This pinion moves the sliding table of a rotary surface grinder. It works under the table, where coolant and grit can reach it.

Measure along the shaft from the rack's front face. The rack is module 4, 20 degrees, and occupies 0 to 30 mm; its pitch line runs 48 mm above the shaft's axis. The shaft is 30 mm in diameter from −2 to 85 mm, where a 35 mm shoulder begins, its edge chamfered by 1 mm. The shaft is of C45. It carries an 8 mm wide key, 40 mm long, centred at 55 mm. An M12 screw with a washer on the shaft's front end will pull the pinion against the shoulder.

The table needs 3.5 kN at the rack, with peaks of 6 kN, at about 17 rpm in both directions. We need 25 a year.

A pitch radius of 48 mm at module 4 gives 24 teeth. The rated torque is 3.5 kN × 0.048 m = 168 N m.

The teeth are 36 mm wide, 3 mm beyond the rack on each side, so the whole rack face stays in mesh if the parts sit slightly off. At the 6 kN peak the root stress is about 6,000 / (30 × 4 × 0.34) = 147 MPa. 42CrMo4 carries that easily; the teeth are hardened because of the grit.

A 55 mm hub continues to the shaft's shoulder. It gives the key its full length and passes the clamping force to the shoulder. The bore's lead-in is only 0.5 mm, so it starts at 31 mm and the shoulder's chamfer at 33 mm, which leaves about 92 mm² beside the keyway. A fully tightened M12 screw of class 8.8 pulls with about 40 kN, so the pressure is 430 MPa, and C45 stands about 700 MPa. A 1 mm lead-in would leave about 47 mm² and 850 MPa. The small lead-in clears a radius of up to 0.4 mm in the shaft's corner, and the shaft's designer is asked to keep to that. The 30 mm bore is 88 mm long, so the pinion stands 1 mm proud of the shaft's end and the washer clamps it, not the shaft.

The blank is turned, its keyway broached right through and its teeth hobbed. The hub is well below the tooth roots, so the hob runs out freely. The bore is ground after hardening.

The part in CadQuery (millimetres):

```python
"""Rack pinion. The shaft's axis is y, and the rack's front face is at y = 185."""

import math
import cadquery as cq

RACK_M = 4
RACK_PINION_TEETH = 24
RACK_Y = (185, 215)
RACK_PINION_Y = (182, 270)

KEYS = {30: (8, 7, 4)}  # DIN 6885: wide, high, deep


def keyed_bore(span, d, edge):
    """A bore along y with a lead-in at each end, and a keyway toward +z."""
    (start, end), r = span, d / 2
    wide, high, deep = KEYS[d]
    bore = (
        cq.Workplane("XY")
        .polyline([(0, start), (r + edge, start), (r, start + edge), (r, end - edge), (r + edge, end), (0, end)])
        .close()
        .revolve(360, (0, 0), (0, 1))
    )
    keyway = (
        cq.Workplane("XY", origin=(0, start, r - deep))
        .box(wide, end - start, high + 0.3, centered=(True, False, False))
    )
    return bore.union(keyway)


def gear(plane, module, teeth, phase=0, backlash=0.2):
    """Involute teeth of 20 degrees, the middle of one at the angle phase. Pinions have the hob's fillet at their roots."""
    pitch = module * teeth / 2
    base, root, tip = pitch * math.cos(math.radians(20)), pitch - 1.25 * module, pitch + module

    def involute(r):
        a = math.acos(min(base / r, 1))
        return math.tan(a) - a

    def half(r):
        return (math.pi * module / 2 - backlash) / (2 * pitch) + involute(pitch) - involute(r)

    def spot(r, k, side, out=0):
        angle = math.radians(phase + k * 360 / teeth) + side * (half(r) + out * module / r)
        return r * math.cos(angle), r * math.sin(angle)

    blend = [(0, 0.44), (0.11, 0.16), (0.3, 0.04)]  # over the root, off the flank; in modules
    radii = [base + (tip - base) * f for f in (0, 0.12, 0.35, 0.65, 1)]

    profile = plane.moveTo(*spot(root, 0, -1, blend[0][1]))
    for k in range(teeth):
        fillets = {
            side: [spot(root + up * module, k, side, out) for up, out in blend] + [spot(base, k, side)]
            for side in (-1, 1)
        }
        flanks = {side: [spot(r, k, side) for r in radii] for side in (-1, 1)}
        profile = (
            profile
            .spline(fillets[-1][1:], includeCurrent=True)
            .spline(flanks[-1][1:], includeCurrent=True)
            .threePointArc(spot(tip, k, 0), spot(tip, k, 1))
            .spline(flanks[1][-2::-1], includeCurrent=True)
            .spline(fillets[1][-2::-1], includeCurrent=True)
            .threePointArc(spot(root, k + 0.5, 0), spot(root, k + 1, -1, blend[0][1]))
        )
    return profile.close()


# The XZ plane faces -y, so negative lengths extrude toward +y
toothed = gear(
    cq.Workplane("XZ", origin=(0, RACK_Y[0] - 3, 0)), RACK_M, RACK_PINION_TEETH, 90
).extrude(-(RACK_Y[1] - RACK_Y[0] + 6))

hub = (
    cq.Workplane("XZ", origin=(0, RACK_Y[1], 0))
    .circle(55 / 2)
    .extrude(-(RACK_PINION_Y[1] - RACK_Y[1]))
    .faces(">Y")
    .chamfer(1)
)

# A larger lead-in would leave the hub too little of the shaft's shoulder to bear on
pinion = toothed.union(hub).cut(keyed_bore(RACK_PINION_Y, 30, edge=0.5))

result = pinion
```
